This is the blade of a joiner's sliding bevel. It turns and slides on a bolt in a slit stock, and its long edges are the working faces.

Positions are from the bolt axis, x toward the stock's butt:
- Stock 27 mm wide, y = ±13.5; slit 1.6 mm wide. Side play at most 0.25 mm.
- Bolt shank 7.6 mm in diameter.
- The slit's floor runs straight from (121.5, 13.5) to (103.1, −4.9); from there the saw's run-out curves away to (107, −13.5), clear of the blade's heel. Folded and pushed home, the blade must seat on it with its point inside the stock.
- Slide at least 80 mm. Square and fully out, at least 150 mm of either edge clear of the stock.
- Folded, the tail reaches no more than 140 mm in front of the bolt.
- Edges straight within 0.15 mm and parallel within 0.2 mm.
- Must spring back from 10 N sideways at the tip.
- 20,000 a year, for damp workshops.

Sideways load picks the material. With 217 mm from bolt to tip and 1.4 mm of thickness, the webs beside the slot see 6 × 2,170 / (17 × 1.4²) = 390 MPa. Mild steel would stay bent, so I use spring steel strip, bought at 44 HRC. Blanking it hard avoids a quench that would bow it.

The 1.4 mm leaves 0.2 of play in the slit, and the 25 mm width lies 1 mm inside each edge of the stock. The end is cut at 45 degrees to seat on the slit's floor. The slot is 8 mm wide, with 97 mm between end centres, so the slide is 97.4 mm. From its inner end centre to the point, before rounding, is 120.5 mm, which the floor sets. The other end is a full round, 8.5 mm outside the slot like the webs.

Corners at the slanted end have 0.3 mm radii for the die. The long edges are ground after blanking, then the blade is blacked and oiled.

The model, in OpenSCAD:

```openscad
// Blade: x runs from the centre of the round end toward the point, z from mid-thickness.
//
// Folded and pushed home, the blade has the bolt axis at x = 97.

$fn = 96;

BLADE_L = 230;
BLADE_W = 25;
BLADE_T = 1.4; // 0.2 of play in the slit
POINT_ANGLE = 45;
POINT_R = 0.3; // the die's corners
POINT_X = BLADE_L - BLADE_W / 2;
SLOT_W = 8;
SLOT_RUN = 97; // between the centres of its ends

y = BLADE_W / 2;

module slot() {
    hull()
        for (x = [0, SLOT_RUN])
            translate([x, 0])
                circle(d = SLOT_W);
}

module outline() {
    hull() {
        circle(d = BLADE_W);
        offset(r = POINT_R)
            offset(delta = -POINT_R)
                polygon([
                    [0, -y],
                    [POINT_X - BLADE_W / tan(POINT_ANGLE), -y],
                    [POINT_X, y],
                    [0, y]
                ]);
    }
}

module blade() {
    linear_extrude(BLADE_T, center = true)
        difference() {
            outline();
            slot();
        }
}

blade();
```
